Behind the 3 mm plastic rear panel of an outdoor robot stands this backing, so that a 200 N slap on the stop button, or the push of a charging dock, reaches the floor plate and not the plastic. From the panel's centre line and the floor's upper face it must pass 22 mm switches at x = 110, −110 and −148, 118 mm up; 18 mm sensors at x = ±65, 98 mm up; a 60 mm square fan centred 118 mm up; and cables from a contact block, 100 × 42 mm, centred 34 mm up. The panel is flat to x = ±167, a gasket lies 154 mm up, other units begin 31 mm ahead of the panel, four M4 screws rise through the floor 19 mm ahead of it at x = ±100 and ±140, and 80 are needed a year. Below 72 mm up the panel stands 7 mm further back, and the contact block's flange fills that gap; the distances ahead of the panel count from the inner face of its upper part.

I fold one angle from 3 mm 5052-H32, which bends without cracking: an upright 143 mm high, against the panel's upper part and the contact block's flange, and a 28 mm foot on the floor. Its width of 334 mm uses the whole flat part of the panel.

The stop button decides the thickness. Its 200 N act 105 mm above the lower edge of the contact window. If only the 117 mm of sheet beside that window resists, the section is 117 × 3² / 6 = 175 mm³, and the stress 120 MPa, below the alloy's yield of about 190.

Switch holes are 22.5 mm and sensor holes 18.5, so each nut clamps panel and sheet together. The fan's cut-out is 66 mm wide and open at the top, since a closed one would run into the gasket.

Four 5.4 mm holes in the foot take M4 clinch nuts, so the screws go in from below with no spanner inside. Laser and press brake need no special tool.

The part in CadQuery (millimetres):

```python
"""Bulkhead. Its rear face is x = 0, and z is up from the floor's upper face. y runs toward the robot's right: it is the stated x with its sign changed.
The constants that end in _Z count from the ground."""

import cadquery as cq

FLOOR_Z = 302
BULKHEAD_FOOT = 28
BULKHEAD_HOLE = 19
BULKHEAD_W, BULKHEAD_T, BULKHEAD_H, BULKHEAD_HOLES = 334, 3, 143, (-140, -100, 100, 140)  # it backs the switches and the charge contacts
RELEASE_X = -148
SONAR_D = 18
SONAR_X = 65
SONAR_Z = 400
BUTTON_X = 110
BUTTON_Z = 420
BUTTON_HOLE = 22.5
FAN = 60
FAN_Z = 420
CONTACT_Z = 336
CONTACT_ROOM = (100, 42)


def pair(x, *rest):
    return [(x, *rest), (-x, *rest)]


SWITCHES, SONARS = [*pair(BUTTON_X, BUTTON_Z), (RELEASE_X, BUTTON_Z)], pair(SONAR_X, SONAR_Z)
BULKHEAD_BOLTS = [(-BULKHEAD_HOLE, y) for y in BULKHEAD_HOLES]

# Sheet bent square to an inside radius of one thickness
p = (
    cq.Workplane("XZ")
    .moveTo(-BULKHEAD_FOOT, 0)
    .lineTo(-2 * BULKHEAD_T, 0)
    .tangentArcPoint((0, 2 * BULKHEAD_T), relative=False)
    .lineTo(0, BULKHEAD_H)
    .lineTo(-BULKHEAD_T, BULKHEAD_H)
    .lineTo(-BULKHEAD_T, 2 * BULKHEAD_T)
    .tangentArcPoint((-2 * BULKHEAD_T, BULKHEAD_T), relative=False)
    .lineTo(-BULKHEAD_FOOT, BULKHEAD_T)
    .close()
    .extrude(BULKHEAD_W / 2, both=True)
)

p = p.cut(cq.Workplane("XY").pushPoints(BULKHEAD_BOLTS).circle(2.7).extrude(BULKHEAD_T))  # M4 clinch nuts

for d, points in ((BUTTON_HOLE, SWITCHES), (SONAR_D + 0.5, SONARS)):
    p = p.cut(
        cq.Workplane("YZ")
        .pushPoints([(-x, z - FLOOR_Z) for x, z in points])
        .circle(d / 2)
        .extrude(-BULKHEAD_T)
    )

for (w, h), z in ((CONTACT_ROOM, CONTACT_Z), ((FAN + 6, FAN + 6), FAN_Z)):
    p = p.cut(
        cq.Workplane("YZ", origin=(0, 0, z - FLOOR_Z))
        .rect(w, h)
        .extrude(-BULKHEAD_T)
        .edges("|X")
        .fillet(4)
    )

result = p
```
